Each driven wheel of a 20 kg indoor robot turns on its own short shaft, driven through a coupling. Distances run outward from the shaft's inner end.

- Coupling hub: 0 to 11 mm, bore 8.02 mm, two M5 set screws at 90° to each other, 5.5 mm from the end.
- Two 6000 bearings (10 × 26 × 8): 52 to 60 and 65 to 73 mm, with a loose spacer between them and another from 73 to 78 mm. The shaft enters them from the inner side.
- Wheel hub: nylon, 78 to 94 mm, 10.1 mm bore with two flats 8.04 mm apart. The wheel must come off from outside with one tool.
- Between coupling and bearings the shaft passes a 22 mm bore.
- Torque 2.1 N m, peak 5 N m both ways. Radial load up to 200 N at 71 mm.
- Dry indoor use. 600 a year.

The middle of the wheel hub lies 15 mm from the line of the radial load, so the shaft bends there with 200 × 15 = 3,000 N mm, about 40 MPa between its flats. Torque governs. The thinnest section is the 8 mm stub in the coupling, with two flats 7 mm apart. Taken as a 7 mm round bar, it sees 16 × 5,000 / (π × 7³) = 74 MPa at peak. C45 carries that without hardening.

Between stub and bearings the shaft is 14.8 mm thick. Its end forms the shoulder for the first inner ring and stays below the outer ring. From there a plain 10 mm journal runs to the end, so bearings, spacers and wheel slide on in one stack.

Two flats 7.94 mm apart drive the wheel. The shaft ends at 93.5 mm, half a millimetre inside the hub, so a washer under an M4 end screw clamps the whole stack against the shoulder. The thread is 12 mm deep.

A bare nylon hub is too weak for these flats. Each flat bears on it over 15.5 × 6.1 mm, hardest at the edge: 6 × 5,000 / (15.5 × 6.1²) = 52 MPa at peak, and moist nylon yields at about 50 MPa. Torque both ways would widen the bore. Nylon also creeps under the end screw, so the clamp on the bearings would fade.

I therefore ask the wheel's designer for a steel insert, moulded into the hub: 17 mm hexagon bar, 16 mm long, with the same bore and flats. A groove round its middle, 2 mm wide and 15 mm in diameter, holds it endways. The nylon boss round it must be 26 mm across, which leaves 3 mm over the corners. The hexagon's six sides are 9.8 mm wide and bear over 14 mm beside the groove, so the nylon sees 2 × 5,000 / (14 × 9.8²) = 7.4 MPa at peak. The 16 mm end washer and the spacer press on steel alone, and the clamp lasts. The shaft fits this insert without a change, but no wheel may be fitted without the insert.

I turn stub and shank first, then the journal gripped on the shank. The flats are milled and the part is blackened.

CAD program (CadQuery, mm):

```python
"""Axle. z runs outward from the robot's middle; the shaft's inner end, the brief's zero, lies at z = 69."""

import math
import cadquery as cq

PITCH = {3: 0.5, 4: 0.7, 5: 0.8, 25: 1.5}
DRIVE_SHAFT = 8
COUPLING_X = 47
COUPLING_HUB = 11
COUPLING_DISC = 11
WHEEL_BEARING = (10, 26, 8)
BEARING_X = 121
HUB_X = 147
HUB_L = 16
AXLE_FLATS = 8


def tan(a):
    return math.tan(math.radians(a))


def turned(profile):
    """A piece of revolution about z, from its half section (r, z)."""
    return cq.Workplane("XZ").polyline(profile).close().revolve(360, (0, 0, 0), (0, 1, 0))


def drill_point(d):
    return d / 2 / tan(59)


def drilled_for(d, depth):
    return depth + 3 * PITCH[d]


def blind_thread(d, depth):
    """A tapped blind hole, down from z = 0."""
    core, end = d - PITCH[d], drilled_for(d, depth)
    return turned([(0, 0), (d / 2, 0), (d / 2, -depth), (core / 2, -depth), (core / 2, -end), (0, -end - drill_point(core))])


COUPLING_END = COUPLING_X + 2 * COUPLING_HUB + COUPLING_DISC
AXLE_START, AXLE_SHANK, AXLE_END, AXLE_THREAD = COUPLING_END - COUPLING_HUB, 14.8, HUB_X + HUB_L - 0.5, 12
STUB_FLATS = (DRIVE_SHAFT - 1, COUPLING_HUB - 1)  # across and long
AXLE = [(0, AXLE_START), (DRIVE_SHAFT / 2 - 0.5, AXLE_START), (DRIVE_SHAFT / 2, AXLE_START + 0.5), (DRIVE_SHAFT / 2, COUPLING_END), (AXLE_SHANK / 2 - 0.4, COUPLING_END), (AXLE_SHANK / 2, COUPLING_END + 0.4),
        (AXLE_SHANK / 2, BEARING_X), (WHEEL_BEARING[0] / 2, BEARING_X), (WHEEL_BEARING[0] / 2, AXLE_END - 0.5), (WHEEL_BEARING[0] / 2 - 0.5, AXLE_END), (0, AXLE_END)]


def make_axle():
    blank, thread = turned(AXLE), blind_thread(4, AXLE_THREAD)
    hub_flats = (
        cq.Workplane("XY", origin=(0, 0, HUB_X - 1))
        .pushPoints([(0, s * (AXLE_FLATS / 2 - 0.03 + 2)) for s in (1, -1)])
        .rect(12, 4)
        .extrude(20)
    )
    stub_flats = (
        cq.Workplane("XY", origin=(0, 0, AXLE_START))
        .pushPoints([(0, s * (STUB_FLATS[0] / 2 + 2)) for s in (1, -1)])
        .rect(12, 4)
        .extrude(STUB_FLATS[1])
    )
    return blank.cut(hub_flats).cut(stub_flats).cut(thread.translate((0, 0, AXLE_END)))


result = make_axle()
```
